This piece closes the back of a small amphibious rover's welded aluminium hull and forms the short fixed deck there. Datum: the middle of the top rear edge.

- Hull sides are 277 mm apart inside; the floor is 92.5 mm below the datum, with inside bends of radius 1.5 mm.
- The fixed deck ends 75 mm forward. There it meets the end of a 3 mm hatch rim, whose underside is 8.2 mm below deck level.
- A tail wing sits on the deck, held by four M3 screws at 11 mm either side of centre, 49 and 62 mm forward.
- An M12 vent stands 15 mm forward and 20 mm to the right.
- Two M12 panel fittings pass the rear face 13 mm down, one at centre and one 60 mm to the right.
- The rear face is partly under water; no joint may leak.
- One is needed a year.

Rear face, deck and hatch end could be three plates, but each corner would then be a long weld to keep watertight. I fold all three from one blank of 1.5 mm 5052-H32, laser cut, with two bends. 5052 takes the tight bends and welds to the hull.

The front lip goes down 12 mm. The rim's underside is at 8.2 mm, so 3.8 mm of lip is left below it for a weld. The bottom corners of the rear face are rounded to 1.5 mm, to lie in the tub's bends.

Sheet of 1.5 mm holds only three M3 threads. The wing's four holes are therefore 4.2 mm, for self-clinching nuts with closed ends, which also keep water out. The M12 holes are 12.2 mm and lie on flat sheet, clear of the bends, so that sealing washers can seat.

The model, in build123d:

```python
"""Stern. Transom, stern deck and the lip that closes the hatch. The origin is the top of the transom."""

from build123d import *

HULL_T = 1.5
CLINCH_HOLE = 4.2  # self-clinching nuts M3
HULL_W, FLOOR_Z, DECK_Z = 280, 136, 230
STERN_Y = 197
SIDE_X = HULL_W / 2
INNER_X, BILGE_Z = SIDE_X - HULL_T, FLOOR_Z + HULL_T
HATCH_END_Y, STERN_LIP = 122, 12
CHARGE_SOCKET, MAIN_SWITCH, PANEL_D = (-60, 217), (0, 217), 12  # x and z in the transom
VENT_AT = (-20, 182)  # on the stern deck, out of the water and under the tail wing
TAIL_SCREWS = [(x, y) for x in (-11, 11) for y in (135, 148)]
BASE = (Align.CENTER, Align.CENTER, Align.MIN)


def channel(width, height, thickness):
    """Section of a folded U that stands on y = 0."""
    with BuildSketch() as section:
        with Locations((0, height)):
            RectangleRounded(width, 2 * height, 2 * thickness)
            RectangleRounded(width - 2 * thickness, 2 * (height - thickness), thickness, mode=Mode.SUBTRACT)
            Rectangle(width, height, align=(Align.CENTER, Align.MIN), mode=Mode.SUBTRACT)
    return section.sketch_local


length, height = STERN_Y - HATCH_END_Y, DECK_Z - BILGE_Z
with BuildPart() as stern:
    with BuildSketch(Plane.YZ):
        with Locations(Location((-length / 2, 0), 180)):
            add(channel(length, height, HULL_T))
        with Locations((-length, -STERN_LIP)):
            Rectangle(length, height, align=(Align.CENTER, Align.MAX), mode=Mode.SUBTRACT)
    extrude(amount=INNER_X, both=True)
    fillet(stern.edges().filter_by(Axis.Y).group_by(Axis.Z)[0], HULL_T)
    with Locations(*[(x, y - STERN_Y) for x, y in TAIL_SCREWS]):
        Hole(CLINCH_HOLE / 2, HULL_T)
    with Locations((VENT_AT[0], VENT_AT[1] - STERN_Y)):
        Hole(PANEL_D / 2 + 0.1, HULL_T)
    with Locations(*[Plane.XZ * Pos(x, z - DECK_Z) for x, z in (CHARGE_SOCKET, MAIN_SWITCH)]):
        Cylinder(PANEL_D / 2 + 0.1, HULL_T, align=BASE, mode=Mode.SUBTRACT)

result = stern.part
```
